A cover is wanted for the front of a robot's left shoulder. Turned half round, it also covers the back of the right one, so there are two per robot, ten a year. Zero is the middle of the shoulder, x outward, y rearward, z up.

Inside, the fork reaches y -45.5. The arm root, 21 mm thick about y 0 and 42 mm in radius, swings about the y axis from 5° inward to 90° outward, and its neck, 42 mm wide across the swing, comes out through the cover. The upper arm's own cover swings with it, its edge 56 mm from the axis and 90 mm wide across the swing. The chest's side is at x -73. From there a round neck, 52 mm in diameter, comes in along the x axis.

The hub has M3 threads at x -54, y -17, z ±26, facing up and down. A second half closes the rear. Visitors will touch it, and it has to come off with the arm in place.

The arm's cover swings round the y axis, so the pod is round about the same axis. A 54 mm radius leaves a steady 2 mm to that cover at every angle. Toward the body it tapers to a flat at x -65, which is 8 mm off the chest.

Two halves split front from rear let it come off without touching the arm. This half ends at y -3. Where the arm root's neck swings, it is cut back to y -11.5, which leaves 1 mm beside the neck. A half-round opening of 27 mm radius does the same round the hub's neck.

The slot for the arm root's neck is a finger trap, and no shape of this cover cures that. With the other half it is 23 mm wide, and at the ends of its swing the neck comes within 3 to 5 mm of the slot's ends, where a finger needs 25 mm. Cutting the ends back to 25 mm from the neck would not cure it: with the arm 5° inward, the edge of the arm's cover would lie over the new end, 8 mm off the pod. That edge can trap a finger against the rest of the pod too. So the shoulder's pitch and roll drives and the arm's turning drive must all be off, with their brakes on, whenever visitors can reach the shoulder. I can't see to that with a cover, so I put the choice to the lead engineer: stop the robot before visitors come within reach, or change the arm so that it can move among them. I'd stop it. Its stop button cuts the current to all of these drives after 3 s, and without current their brakes are on. The legs' drives go off too, and then the robot can't balance. With its 65 kg over the ankles and 0.14 m of foot in front of them, a push of about 70 N at the shoulder, 1.3 m up, tips it over. So it has to be slung from its two lifting eyes before it is stopped, and stay so while visitors can reach it.

The wall is 2.5 mm. Two screw wells run in from top and bottom to the hub, so the heads sit deep inside and nobody catches on them.

Wells across the pull would need slides in a mould. At ten a year I print it in PA12 and paint it.

The model, in build123d:

```python
"""Left pod half."""

from math import acos, atan2, cos, hypot, sin
from build123d import *

WALL = 2.5
POD_R, POD_HALF, POD_IN, POD_NECK, POD_GAP, CAP_R = 54, 63, 65, 41, 6, 35
CLEAR = {2: 2.4, 2.5: 2.9, 3: 3.4, 4: 4.5, 5: 5.5, 6: 6.6, 8: 9}
CAP_HEAD = {2: 3.8, 2.5: 4.5, 3: 5.5, 4: 7, 5: 8.5, 6: 10, 8: 13}  # ISO 4762
TONGUE_HALF = 10.5
HUB_HALF = 22
POD_POST = (-54, 17)


def outline(corners):
    """A face through corners (u, v) or (u, v, radius)."""
    face = Face(Wire.make_polygon([c[:2] for c in corners]))
    for c in corners:
        if len(c) > 2 and c[2]:
            face = face.fillet_2d(c[2], [face.vertices().sort_by_distance((*c[:2], 0))[0]])
    return face if face.normal_at().Z > 0 else -face


X, Y, Z = Vector(1, 0, 0), Vector(0, 1, 0), Vector(0, 0, 1)
CUT = Mode.SUBTRACT


def spun(profile):
    """The solid of a profile (r, z) or (r, z, chamfer) about the z axis."""
    points = []
    for before, (r, z, *edge), after in zip(profile[-1:] + profile[:-1], profile, profile[1:] + profile[:1]):
        here = Vector(r, 0, z)
        points += [here + (Vector(p[0], 0, p[1]) - here).normalized() * edge[0] for p in (before, after)] if edge else [here]
    return Solid.revolve(Face(Wire.make_polygon(points)), 360, Axis.Z)


def lathe(profile, mode=Mode.ADD, at=Location()):
    add(at * spun(profile), mode=mode)


def facing(point, out):
    """A place whose z axis points along out."""
    return Plane(point, x_dir=Y if abs(Vector(out).X) > 0.9 else X - Vector(out).normalized() * Vector(out).normalized().X, z_dir=out).location


def slab(face, axis, start, end, mode=Mode.ADD):
    """Extrudes a face that is drawn in the two other axes, in their alphabetical order, from start to end along this one."""
    plane = {"x": Plane.YZ.offset(start), "y": Plane.XZ.offset(-start), "z": Plane.XY.offset(start)}[axis]
    extrude(plane * face, amount=abs(end - start), dir={"x": X, "y": Y, "z": Z}[axis] * (1 if end > start else -1), mode=mode)


def disc(r, u=0, v=0):
    return Pos(u, v) * Face(Wire.make_circle(r))


def belt(*circles):
    """The face inside a belt that runs anticlockwise round circles (u, v, r); a negative r presses on it from outside."""
    spans = []
    for (u, v, r), (p, q, s) in zip(circles, circles[1:] + circles[:1]):
        turn = atan2(q - v, p - u) - acos((r - s) / hypot(p - u, q - v))
        spans.append((Vector(u + r * cos(turn), v + r * sin(turn)), Vector(p + s * cos(turn), q + s * sin(turn))))
    edges = []
    for (a, b), (c, _) in zip(spans, spans[1:] + spans[:1]):
        edges += [Edge.make_line(a, b), Edge.make_tangent_arc(b, b - a, c)]
    return Face(Wire(edges))


def drill(points, out, profile):
    """Takes a hole of the profile (diameter, depth) away at each point, from the side that out points to."""
    tool = spun([(0, 0), *[(d / 2, -depth) for d, depth in profile], *([(0, -profile[-1][1])] if profile[-1][0] else [])])
    add([facing(p, out) * tool for p in points], mode=CUT)


def counterbored(m, down, depth):
    return [(CAP_HEAD[m] + 1, 0), (CAP_HEAD[m] + 1, down), (CLEAR[m], down), (CLEAR[m], depth)]


def posts(points, out, d=11, length=90):
    """Round posts that start at the points and run outward."""
    return [Solid.make_cylinder(d / 2, length, Plane(facing(p, out))) for p in points]


def post_holes(points, out, m=3, floor=WALL, length=90):
    """The counterbored screw holes of such posts."""
    drill([Vector(p) + Vector(out) * length for p in points], out, counterbored(m, length - floor, length + 1))


def mirrored(shape, side):
    with BuildPart() as part:
        add(shape if side > 0 else shape.mirror(Plane.YZ))
    return part.part


def pod_face(inward=0):
    r, end, neck = POD_R - inward, inward - POD_IN, POD_NECK - inward - 3
    return belt((0, 0, r), (end + 3, neck, 3), (end + 3, -neck, 3))


side = 1

feet = {s: [(POD_POST[0], -POD_POST[1], s * (HUB_HALF + 4))] for s in (1, -1)}
with BuildPart() as room:
    slab(pod_face(WALL), "y", WALL + 1 - POD_HALF, 1)
    chamfer(room.edges().group_by(Axis.Y)[0], 0.4)
with BuildPart() as part:
    slab(pod_face(), "y", 1 - POD_HALF, -POD_GAP / 2)
    chamfer(part.edges().group_by(Axis.Y)[0], 2.5)
    lathe([(0, 0), (CAP_R, 0), (CAP_R, 2, 0.9), (0, 2)], at=facing((0, 2 - POD_HALF, 0), -Y))
    add(room.part.cut(*posts(feet[1], Z), *posts(feet[-1], -Z)), mode=CUT)
    slab(disc(27), "x", -POD_IN - 1, 3 - POD_IN, CUT)
    slab(outline([(0, 0), (-40, -65), (70, -65), (70, 42)]), "y", -TONGUE_HALF - 1, 1, CUT)  # the tongue swings here
    for s in feet:
        post_holes(feet[s], Z * s)

result = mirrored(part.part, side)
```
